Behind a rotary table's bearing carrier, a ring piston squeezes a disc brake on the spindle; this part houses both, takes 6 bar in either chamber and returns 33.0 kN of air force and 10.7 kN of spring force to the carrier. From the spindle's axis, and rearward from the carrier's face, a 410 mm reaction ring reaches 30 mm, 406 mm brake parts reach 53 mm, the piston has a 350 mm nose and a 400 mm head that stays between 81 and 114.5 mm, and an end plate with a 400 mm spigot and twelve M10 screws on a 428 mm circle closes it at 142 mm. The carrier has M16 threads 205 mm either side and 185 mm up and down, an air manifold seals on a flat 248 mm to one side with ports at 111 mm (clamping, level with the axis) and 79 mm (release, 24 mm below the axis and 68 mm above it) and is held by four M8 screws at 20 and 122 mm, 40 mm up and down, coolant may drip in, and 12 are built a year.

One block with a stepped bore keeps piston, brake and reaction ring in line. Its 410 mm front bore fits over the reaction ring and is centred by it. The rear is bored 400 mm for the piston and honed.

Between them a 350 mm land seals the piston's nose with an O-ring. It lies from 55 to 74 mm behind the carrier, 2 mm clear of the brake's screws, and leaves at least 7 mm for release air in front of the piston's head. At the clamping port the bore is relieved to 403 mm, so the hole's edge can't cut the piston's O-ring as it goes in.

The outside is 496 x 458 mm. Its corners take the M16 screws, at 43.7 / 4 = 10.9 kN each, and one flat side takes the manifold. Pressure needs little wall: 0.6 × 403 / (2 × 27.5) = 4.4 MPa. The end plate's threads need the metal more. A 7 mm hole underneath drains the brake's room.

At 12 a year I cut it from 150 mm S355 plate, then turn and mill it, without a casting pattern.

CAD program (CadQuery, mm):

```python
"""Clamp cylinder.

The spindle's axis is z: the rear face, under the end plate, is z = 0, and the carrier's face is z = 142.
y points up, and the manifold's side is -x.
Constants that end in _X lie along the machine, where x = 0 is the housing's front face and x grows forward.
"""

from math import cos, radians, sin
import cadquery as cq

LENGTH = 525  # of the housing, from its front face at x = 0 rearward
EDGE_BREAK = 0.5
CARRIER_T = 45
CARRIER_X = -LENGTH - CARRIER_T
CYLINDER_W, CYLINDER_H, CYLINDER_L, CYLINDER_R = 496, 458, 142, 4
CYLINDER_X = CARRIER_X - CYLINDER_L
CYLINDER_BOLTS, CYLINDER_BOLT_SEAT = [(a * 205, b * 185) for a in (-1, 1) for b in (-1, 1)], 26
REACTION_D = 410
REACTION_T = 30
TAIL_X = CARRIER_X - REACTION_T
DISCS = 5
DISC_T = 1
DISC_GAP = 0.1
PACK_SPACER_T = DISC_T + 2 * DISC_GAP
PACK_PITCH = DISC_T + PACK_SPACER_T
PACK_X = TAIL_X - DISCS * PACK_PITCH
END_BOLTS = (428, 12, 15)
END_THREAD_L = 24
WEEP_X = -618
PISTON_D = 400
PISTON_NOSE = 350
PISTON_L = 72
PISTON_X = PACK_X - PISTON_L  # where it meets the pack, which is drawn flat; it flexes shut by its ten gaps as it is clamped
LAND_X = (-644, -625)  # the cylinder's wall round the piston's nose
CLAMP_PORT_X, RELEASE_PORT_X, SENSE_DZ, PASSAGE = PISTON_X + 2, LAND_X[0] - 5, 68, 7
MANIFOLD_BOLTS = [(x, dz) for x in (-692, -590) for dz in (-40, 40)]
VALVE_PITCH = 12
VALVE_DZ = -VALVE_PITCH
PORT_DZ = {port: VALVE_DZ + k * VALVE_PITCH for k, port in enumerate((3, 2, 1, 4, 5), -2)}  # release air, release chamber, exhaust, clamp chamber, clamp air
CYLINDER_PORTS = [(CLAMP_PORT_X, PORT_DZ[4]), (RELEASE_PORT_X, PORT_DZ[2]), (RELEASE_PORT_X, SENSE_DZ)]
PITCH = {3: 0.5, 4: 0.7, 5: 0.8, 6: 1, 8: 1.25, 10: 1.5, 12: 1.75, 16: 2, 20: 2.5, 24: 3, 30: 3.5}
CLEAR = {3: 3.6, 5: 5.5, 6: 6.6, 8: 9, 10: 11, 12: 13, 16: 17.5, 20: 22}
COUNTERBORE = {6: 11, 8: 15, 10: 18, 16: 26, 20: 33}
CORD = 5
THREAD_L = {3: 7, 5: 11, 6: 13, 8: 17, 10: 20, 12: 24, 16: 28, 24: 38}  # usual depth of blind threads; from M12 on they take the shank of a DIN 580 eye


def circle(d, count, first=0):
    return [(d / 2 * cos(radians(first + 360 * k / count)), d / 2 * sin(radians(first + 360 * k / count))) for k in range(count)]


def turned(*profile):
    """Revolves (diameter, z) corners about z."""
    return cq.Workplane("XZ").polyline([(d / 2, z) for d, z in profile]).close().revolve(360, (0, 0), (0, 1))


def drill(places, d, depth):
    return places.circle(d / 2).extrude(depth)


def tap(places, d, depth):
    """Blind threads, drilled two pitches deeper."""
    return drill(places, d, depth).union(drill(places, round(d - PITCH[d], 1), depth + 2 * PITCH[d]))


def countersink(places, d):
    """Breaks the mouths of holes of that size."""
    return places.circle(d / 2 + EDGE_BREAK).extrude(2 * EDGE_BREAK, taper=45)


def groove_section(face_d, z, cord):
    """Groove for an O-ring that is squeezed by a fifth."""
    floor, mouth = face_d + 1.6 * cord, face_d - 1
    return [(floor, z - 0.64 * cord), (mouth, z - 0.64 * cord), (mouth, z + 0.64 * cord), (floor, z + 0.64 * cord)]


LAND, CLAMP_PORT, PORT_RELIEF, PORT_DEEP = [x - CYLINDER_X for x in LAND_X], CLAMP_PORT_X - CYLINDER_X, PISTON_D + 3, 66  # the bore is relieved where O-rings pass the ports
CYLINDER_BORE = [(PORT_RELIEF, 0), (PISTON_D, 4), (PISTON_D, CLAMP_PORT - 8), (PORT_RELIEF, CLAMP_PORT - 5), (PORT_RELIEF, CLAMP_PORT + 5), (PISTON_D, CLAMP_PORT + 8), (PISTON_D, LAND[0] - 13), (PORT_RELIEF, LAND[0] - 10),
                 (PORT_RELIEF, LAND[0]), (PISTON_NOSE + 2, LAND[0]), (PISTON_NOSE, LAND[0] + 2), (PISTON_NOSE, LAND[1]), (REACTION_D, LAND[1]), (REACTION_D, CYLINDER_L - 1), (REACTION_D + 2, CYLINDER_L)]
CYLINDER_GROOVE = groove_section(PISTON_NOSE, sum(LAND) / 2, CORD)
CYLINDER_INLETS, CYLINDER_THREADS = ([(dz, x - CYLINDER_X) for x, dz in places] for places in (CYLINDER_PORTS, MANIFOLD_BOLTS))
CYLINDER_EYE, WEEP, WEEP_L = (0, CYLINDER_H / 2, sum(LAND) / 2), (0, -CYLINDER_H / 2, WEEP_X - CYLINDER_X), (CYLINDER_H - REACTION_D) / 2 + 3

bolts = cq.Workplane("XY").pushPoints(CYLINDER_BOLTS)
end_bolts = cq.Workplane("XY").pushPoints(circle(*END_BOLTS))
side = cq.Workplane("YZ", origin=(-CYLINDER_W / 2, 0, 0))
inlets = side.pushPoints(CYLINDER_INLETS)
threads = side.pushPoints(CYLINDER_THREADS)
weep = cq.Workplane("ZX", origin=WEEP)
eye = cq.Workplane("XZ", origin=CYLINDER_EYE)

result = (
    cq.Workplane("XY")
    .rect(CYLINDER_W, CYLINDER_H)
    .extrude(CYLINDER_L)
    .edges("|Z")
    .fillet(CYLINDER_R)
    .faces("<Z or >Z")
    .edges()
    .chamfer(EDGE_BREAK)
    .cut(turned((0, 0), *CYLINDER_BORE, (0, CYLINDER_L)))
    .cut(turned(*CYLINDER_GROOVE))
    .cut(drill(bolts, CLEAR[16], CYLINDER_L))
    .cut(drill(bolts, COUNTERBORE[16], CYLINDER_BOLT_SEAT))
    .cut(countersink(bolts, COUNTERBORE[16]))
    .cut(drill(inlets, PASSAGE, PORT_DEEP))
    .cut(drill(weep, PASSAGE, WEEP_L))
    .cut(tap(end_bolts, 10, END_THREAD_L))
    .cut(tap(threads, 8, THREAD_L[8]))
    .cut(tap(eye, 12, THREAD_L[12]))
    .cut(countersink(eye, 12))
)
```
